Inside a hoist's handle one rod carries the whole load, and the operator's grip slides on it. All heights are measured down from the underside of the load cell.

The cell has an M12 thread, to be used for 12 mm upward, with a 6 mm lock nut below it. The coupling below has an M12 thread from 193 to 211. An M4 set screw there, at 207.5, must lock the joint wherever the thread stops.

The grip's tube is bored 18 mm. Its two bronze bushes, bored 12.1, travel between the lock nut and the coupling. Two springs, 16 mm outside and of 1.4 mm wire, centre the grip and need a fixed seat between them, in the middle at 99.5.

The pull is 2.0 kN in use and 9.5 kN if the drive goes to its peak. The bushes run dry, with sweat and dust about. Make it for 600 hoists a year.

Tension and a sliding surface on one slim piece point to 42CrMo4, turned from both ends against a tailstock and nickel plated against sweat.

The rod is 223 mm long and 11.95 mm across, which gives the bushes 0.15 mm before plating and pressing-in take their share. Its spring seat is a solid collar, 16 mm across and 6 wide, centred at 99.5. It matches the springs and passes the tube's bore with 1 mm all round. A separate ring would need a groove in the loaded middle of the rod.

Both ends have M12 threads. At 9.5 kN their section sees 9,500 / 84.3 = 113 MPa. They run 3 mm past the lock nut and the coupling, so the nut can be tightened fully. The coupling has no shoulder to tighten against: it is turned until its set screw stands over the groove, 3 mm short of the thread's end.

The set screw's tip enters a turned groove, 9 mm across and 4.2 wide, so it locks at any angle. The groove lies 1.4 mm from the rod's end, where most of the thread has already taken over the pull.

CAD program (CadQuery, mm):

```python
"""Load rod. Z points up and the load cell's underside lies at z = 53, so what the brief puts at h down from there is at z = 53 - h."""

import cadquery as cq

LEAD_IN = 0.5

RUNNING = 0.05
ROD_D = 12 - RUNNING
CELL, CELL_TOP, CELL_THREAD = (51, 19, 64), 117, 12  # S-type load cell, M12
CELL_BOTTOM = CELL_TOP - CELL[2]
GRIP_TRAVEL, LOCK_NUT = 8, 6
GRIP_ENDS = (-132, CELL_BOTTOM - LOCK_NUT - GRIP_TRAVEL)
ROD_COLLAR_Z, ROD_COLLAR = sum(GRIP_ENDS) / 2, (16, 6)  # diameter, height
SLEEVE_THREAD = (36, 1.5, -158)  # diameter, pitch, lower end
PLUG_SCREW = (4, -154.5)  # diameter, z
ROD_GROOVE = (9, PLUG_SCREW[1] - PLUG_SCREW[0] / 2 - 0.1, PLUG_SCREW[1] + PLUG_SCREW[0] / 2 + 0.1)  # diameter, from z, to z


def shaft(d, z0, z1):
    """A round bar from z0 to z1 with a lead-in at both ends."""
    return (
        cq.Workplane("XY", origin=(0, 0, z0))
        .circle(d / 2)
        .extrude(z1 - z0)
        .faces("<Z or >Z")
        .edges()
        .chamfer(LEAD_IN)
    )


rod = shaft(ROD_D, SLEEVE_THREAD[2], CELL_BOTTOM + CELL_THREAD)
collar = shaft(ROD_COLLAR[0], ROD_COLLAR_Z - ROD_COLLAR[1] / 2, ROD_COLLAR_Z + ROD_COLLAR[1] / 2)
groove = (
    cq.Workplane("XY", origin=(0, 0, ROD_GROOVE[1]))
    .circle(ROD_D)
    .circle(ROD_GROOVE[0] / 2)
    .extrude(ROD_GROOVE[2] - ROD_GROOVE[1])
)

result = rod.union(collar).cut(groove)
```
